A white emblem for the front of a reception robot, in the form of a belt with a buckle.

- It lies on a flat blue panel, 254 mm wide and 3 mm thick. The panel gets a recess 1 mm deep, cut to the emblem's outline with 0.3 mm of play.
- Room up the panel: 145 mm, between the top holes of a loudspeaker grille and the lower edge of a screen.
- It should stand out enough to cast an edge, but not so far that a sleeve catches on it.
- No load. Guests touch it and staff wipe it.
- 100 a year, at very little cost.

The emblem is flat and carries nothing, so I cut it on a CNC router from 3 mm ABS sheet and paint it. A laser would melt the edge, and ABS gives off hydrogen cyanide as it burns. The router needs no tool made for this piece: a 6 mm cutter gets into the inner corners, and the outline can change at no cost.

A belt 228 mm long and 23 mm high runs almost across the panel and leaves 13 mm at each end. In its middle sits a six-sided buckle, 84 mm high, whose side points vanish into the belt. Belt and buckle are one piece, so nothing has to be lined up when it is bonded.

All corners of the outline are rounded to 4 mm, which suits both paint and fingers. The front edge is broken by 0.5 mm all round, with a stock 45° cutter on the same router; on a square edge paint stays thin and wiping wears it through. With 1 mm in the recess, 2 mm stands proud. The recess also places the piece during bonding.

CAD program (OpenSCAD, mm):

```openscad
// Buckle, drawn in its place on the panel: z = 0 is the panel's back, and y runs up from 5 mm below the panel's lowest point. The room for it is from y = 168 to 313.

$fn = 96;

SHELL = 3;
BELLY_T = 3;
BUCKLE_UP = 217;
BUCKLE_W = 104;
BUCKLE_H = 84;
BELT_W = 228;
BELT_H = 23;
ROUNDING = 4;
CHAMFER = 0.5;

flat_x = 0.55 * BUCKLE_W / 2;  // end of the buckle's top and bottom edges
tip_x = (BUCKLE_W + 12) / 2;   // the buckle's side tips, inside the belt
belt_x = tip_x - (tip_x - flat_x) * BELT_H / BUCKLE_H;  // where the belt meets the buckle

// upper right quarter, counterclockwise
quarter = [[BELT_W / 2, BELT_H / 2], [belt_x, BELT_H / 2], [flat_x, BUCKLE_H / 2]];
corners = concat(
    quarter,
    [for (i = [2:-1:0]) [-quarter[i].x, quarter[i].y]],
    [for (p = quarter) -p],
    [for (i = [2:-1:0]) [quarter[i].x, -quarter[i].y]]
);

function unit(v) = v / norm(v);

// The outline with all its corners rounded, drawn in by inset, at height z
function buckle_outline(inset, z) = [
    let (n = len(corners), steps = $fn / 4)
    for (i = [0:n - 1])
        let (
            p = corners[i],
            u = unit(p - corners[(i + n - 1) % n]),
            v = unit(corners[(i + 1) % n] - p),
            turn = atan2(cross(u, v), u * v),
            r = sign(turn) * ROUNDING,  // negative in the inner corners
            normals = [u.y + v.y, -u.x - v.x],
            centre = p - r * normals / (1 + u * v),
            start = atan2(-u.x, u.y)
        )
        for (k = [0:steps])
            let (a = start + turn * k / steps)
            [centre.x + (r - inset) * cos(a), centre.y + (r - inset) * sin(a), z]
];

module buckle() {
    rings = [
        buckle_outline(0, 0),
        buckle_outline(0, SHELL - CHAMFER),
        buckle_outline(CHAMFER, SHELL)  // the front edge, so that paint holds on it
    ];
    n = len(rings[0]);
    polyhedron(
        points = [for (ring = rings) each ring],
        faces = concat(
            [[for (i = [0:n - 1]) i]],
            [for (k = [0:1], i = [0:n - 1])
                let (j = (i + 1) % n)
                [k * n + i, (k + 1) * n + i, (k + 1) * n + j, k * n + j]],
            [[for (i = [n - 1:-1:0]) 2 * n + i]]
        )
    );
}

translate([0, BUCKLE_UP, BELLY_T - 1])
    buckle();
```
